A small servo motor lies across a robot's forearm and drives a belt to the wrist. Its carrier must slide, so that the endless belt can be fitted and tightened. Positions are from the motor's axis in its working place, x toward the wrist, y up.

- Motor: 60 mm square, 1.3 kg, 50 mm pilot, four M4 threads on a 70 mm circle at 45°. It hangs inward through a window from x −34 to 40, y ±31.5.
- Travel: 9 mm toward the wrist, 3 mm back.
- Milled bed round the window: x −61 to 67, y ±33, with 8 mm corners. Keep 2 mm from its walls at both ends of travel.
- Threads in the bed, M4: (47, 20), (47, −10), (−40, 20) and (−40, −20).
- The pulley's hub starts 7 mm above the bed.
- Belt pull is about 45 N.
- 300 a year, in a dry, covered space.

A flat plate does this: the motor hangs under it and the plate slides on the bed. I laser-cut it from 3 mm mild steel, deburr it and zinc plate it. With the 4 mm heads of the motor's screws, 3 mm just fills the height below the pulley's hub, and those heads lie well outside the hub anyway.

The bed less the travel and 2 mm margins gives 112 × 62 mm, with 6 mm corners. The plate rests on the bed at both ends of the window, which it bridges.

Each of the four bed screws gets a slot 4.5 mm wide, running from 9 mm behind its thread to 3 mm ahead of it: the plate moves and the screw stays. The slots lie beyond the motor's 60 mm square, so the motor never covers them.

The centre hole is 50.3 mm and locates the pilot; four 4.5 mm holes take the motor's screws.

The part in OpenSCAD (millimetres):

```openscad
// J5 motor plate.

$fn = 96;

eps = 0.01;

CLEARANCE = 4.5;  // M4

SHEET = 3;
SERVO_PILOT = 50;
SERVO_PCD = 70;
BELT_SLACK = 9;  // a motor plate slides so far toward the wrist, to pass its belt over the flanges, and so far back
BELT_TAKE_UP = 3;
J5_PLATE = [112, 62];
PLATE_CORNER = 6;
J5_PLATE_BOLTS = [[47, 20], [47, -10], [-40, 20], [-40, -20]];  // clear of the belt's runs

module oblong(size, corner) {
    offset(r = corner)
        square([size.x - 2 * corner, size.y - 2 * corner], center = true);
}

module slot(start, end, width) {
    hull()
        for (p = [start, end])
            translate(p) circle(d = width);
}

module ring(pcd, count, first = 0) {
    for (k = [0 : count - 1])
        rotate(first + 360 * k / count)
            translate([pcd / 2, 0])
                children();
}

difference() {
    linear_extrude(SHEET)
        oblong(J5_PLATE, PLATE_CORNER);

    translate([0, 0, -eps])
        linear_extrude(SHEET + 2 * eps) {
            ring(SERVO_PCD, 4, 45) circle(d = CLEARANCE);
            circle(d = SERVO_PILOT + 0.3);
            for (p = J5_PLATE_BOLTS)
                slot(p - [BELT_SLACK, 0], p + [BELT_TAKE_UP, 0], CLEARANCE);
        }
}
```
